A prosthetic hand turns at the wrist on a hollow aluminium spigot, 19.93 mm in diameter, inside an aluminium hub ring. Your part carries the spigot in that ring.

Take the hub's inner shoulder as zero. Steel shims, 28 mm across, press on that shoulder and must go on pressing on the hub, not on your part. The hub's 23.00 mm bore runs from zero to 6.6 mm. At 7.0 mm lies a friction washer that turns with the spigot and must stay free of your part.

The wearer turns the hand by hand, up to 170° each way. Side load is up to 50 N; the washer's face takes the tilting. That washer sets how firmly the wrist holds, so no lubricant may come near it. Sweat and dust can get in. We need 1,000 a year.

Aluminium on aluminium would gall without grease, and grease would ruin the friction washer. Acetal runs dry on the spigot and doesn't mind sweat, so the bush is a plain ring turned and bored from acetal rod.

It is 23.08 mm outside, 0.08 mm over the hub's bore, and is held by the press fit alone. Pressing closes a thin plastic ring by about as much, so the bore is made 20.08 mm. It ends near 20.00 and leaves 0.07 mm of play on the spigot.

The length is 6.5 mm. It starts 0.1 mm inside the shoulder, so the shims bear on the hub, and ends level with the bore's far end, 0.4 mm short of the washer. At 50 N the pressure is 50 / (20 × 6.5) = 0.4 MPa, which is light for acetal. Chamfers of 0.3 mm lead the bush into the hub and the spigot into the bush.

The model, in build123d:

```python
"""Wrist bush. It keeps the spigot's aluminium off the hub's, and needs no grease that could reach the friction washer.

The hub's inner shoulder, the brief's zero, lies at z = -10.5 here; z rises toward the friction washer.
"""

from build123d import *

EDGE = 0.3  # lead-in chamfer
DISC_T = 2.5
FRICTION_T = 1
HUB_TOP = -DISC_T - FRICTION_T
SPIGOT_D = 20
WRIST_BUSH_D = 23
WRIST_BUSH_TIGHT = 0.08  # the acetal bush's bore closes by as much when it is pressed in
HUB_RELIEF = HUB_TOP - 0.4
RECESS_TOP = -10.5


def lathe_points(outside, inside=None):
    """The half section of a turned piece as (radius, z), up the outside and down the bore, with its chamfers."""
    inside = inside or [(0, outside[0][1]), (0, outside[-1][1])]
    nodes = [(Vector(n[0] / 2, n[1]), n[2] if len(n) > 2 else 0) for n in [*outside, *inside[::-1]]]
    points = []
    for k, (corner, size) in enumerate(nodes):
        neighbours = (nodes[k - 1][0], nodes[(k + 1) % len(nodes)][0])
        points += [corner + (n - corner).normalized() * size for n in neighbours] if size else [corner]
    return [(p.X, p.Y) for p in points]


def turned(outside, inside=None):
    with BuildPart() as blank:
        with BuildSketch(Plane.XZ):
            Polygon(*lathe_points(outside, inside), align=None)
        revolve(axis=Axis.Z)
    return blank.part


def tube(d, bore, low, high, edge=EDGE):
    return [(d, low, edge), (d, high, edge)], [(bore, low, edge), (bore, high, edge)]


WRIST_BUSH = tube(WRIST_BUSH_D + WRIST_BUSH_TIGHT, SPIGOT_D + WRIST_BUSH_TIGHT, RECESS_TOP + 0.1, HUB_RELIEF)

result = turned(*WRIST_BUSH)
```
